A 2.2-inch propeller for a ducted quadcopter, turning anticlockwise seen from above and lifting upward. Its motor hangs above it. Zero is the lower end of the motor shaft, z up.
- Shaft: round, 1.5 mm, exposed from z 0 to 5.5, where the motor's 5 mm nose begins. The 14.4 mm motor bell starts at z 6.0.
- Duct: 57.6 mm bore from z −1.1 to 0.3, then flaring to 64.8 mm at z 4.4.

It should give 1.7 N at about 50,000 rpm, from a motor that peaks at 14 mN·m. Pilots change it in the field by hand, without tools, and it will sometimes touch the duct. Two per craft, so 40,000 a year.

Pilots break propellers, so this one is a single moulding in tough polycarbonate that pushes on. The lift presses it against the motor's nose, so the grip mainly has to carry torque.

The 6 mm hub has a 1.8 mm bore with three ribs inside it. They leave a 1.44 mm circle for the 1.5 mm shaft, and they crush instead of splitting the hub.

Three blades reach 27.9 mm, leaving 0.9 mm to the duct. The chord is about 10 mm at a radius of 12 and narrows to 4.9 at the tip, which keeps mass away from the rim. A blade of about 0.26 g, centred 14 mm out, pulls with 100 N at 50,000 rpm, so the section thickens from 1.1 mm outside to about 1.9 at the hub.

The nose is round, and a 0.8 mm bevel on both faces thins the trailing edge to 0.2 mm. Thrust is an estimate to be tested.

CAD program (build123d, mm):

```python
"""Propeller CCW."""

import functools
from math import hypot, sqrt
from build123d import *

BASE = (Align.CENTER, Align.CENTER, Align.MIN)
LEAD_IN = 0.15
HUB_D, HUB_H, BLADES, CAMBER = 6.0, 5.5, 3, 0.05
HUB_BORE = 1.8
RIBS = 3
RIB_W = 0.2
RIB_BORE = 1.44
RIB_L = 4.6
EDGE_T, HEEL_TAPER, BEVEL_L = 0.2, 0.1, 0.8
BLADE = [(1.8, -2.0, 0.7, 2.2, 3.1, 2.0), (5.0, -1.1, 0.7, 5.0, 4.7, 1.6), (8.5, -0.5, 0.7, 7.6, 4.9, 1.3), (12.0, -0.3, 0.6, 8.7, 4.9, 1.1),  # station, trailing edge (y, z), leading edge (y, z), thickness
         (16.0, -0.4, 0.6, 8.4, 4.4, 1.1), (20.0, -0.9, 0.6, 6.8, 3.5, 1.1), (24.0, -1.6, 0.6, 4.7, 2.6, 1.1), (27.8, -2.4, 0.7, 2.4, 1.8, 1.1)]
AEROFOIL = [(0.02, 0.5), (0.08, 0.88), (0.3, 1.0), (0.55, 0.97)]  # a round nose: share of the chord behind it, and of the thickness


def flat(points, plane=Plane.XY):
    """A polygon in a plane, facing the way the plane does."""
    turning = sum(a[0] * b[1] - a[1] * b[0] for a, b in zip(points, [*points[1:], points[0]]))
    return Face(Wire.make_polygon([plane.from_local_coords(p) for p in (points if turning > 0 else points[::-1])]))


def turned(profile):
    """The half section (radius, height) of a round piece, to revolve about z."""
    return flat(profile, Plane.XZ)


def camber_line(row, share):
    """A point of a blade's mean line, from the trailing edge (0) to the leading edge (1)."""
    x, y0, z0, y1, z1, _ = row
    return Vector(x, y0 + (y1 - y0) * share, z0 + (z1 - z0) * share + 4 * CAMBER * (y1 - y0) * share * (1 - share))


def blade_section(row):
    """One curve over the back, round the nose and along the face; then the two bevels and the trailing edge."""
    _, y0, z0, y1, z1, thick = row
    chord = hypot(y1 - y0, z1 - z0)
    point = lambda side, back, t: camber_line(row, 1 - back) + Vector(0, 0, side * t / 2 * chord / (y1 - y0))
    half = [*[(back, share * thick) for back, share in AEROFOIL], (1 - BEVEL_L / chord, thick - HEEL_TAPER)]
    stations = [*[(1, *p) for p in reversed(half)], (0, 0, 0), *[(-1, *p) for p in half]]
    curve = Edge.make_spline([point(*p) for p in stations], parameters=[-side * sqrt(back) for side, back, _ in stations])
    return Wire([curve, *Wire.make_polygon([curve @ 1, point(-1, 1, EDGE_T), point(1, 1, EDGE_T), curve @ 0], close=False).edges()])


@functools.cache
def make_propeller_ccw():
    with BuildPart() as propeller:
        Cylinder(HUB_D / 2, HUB_H, align=BASE)
        with PolarLocations(0, BLADES):
            add(Solid.make_loft([blade_section(row) for row in BLADE]))
        revolve(turned([(0, 0), (HUB_BORE / 2, 0), (HUB_BORE / 2, HUB_H - 2 * LEAD_IN), (HUB_BORE / 2 + LEAD_IN, HUB_H), (0, HUB_H)]), Axis.Z, mode=Mode.SUBTRACT)
        with BuildPart() as ribs:
            revolve(turned([(RIB_BORE / 2, 0), (HUB_BORE, 0), (HUB_BORE, HUB_H - 3 * LEAD_IN), (HUB_BORE / 2, HUB_H - 3 * LEAD_IN), (RIB_BORE / 2, RIB_L)]), Axis.Z)
            with BuildSketch():
                with PolarLocations(0, RIBS, 180):
                    Rectangle(HUB_BORE, RIB_W, align=(Align.MIN, Align.CENTER))
            extrude(amount=HUB_H, mode=Mode.INTERSECT)
    return propeller.part


result = make_propeller_ccw()
```
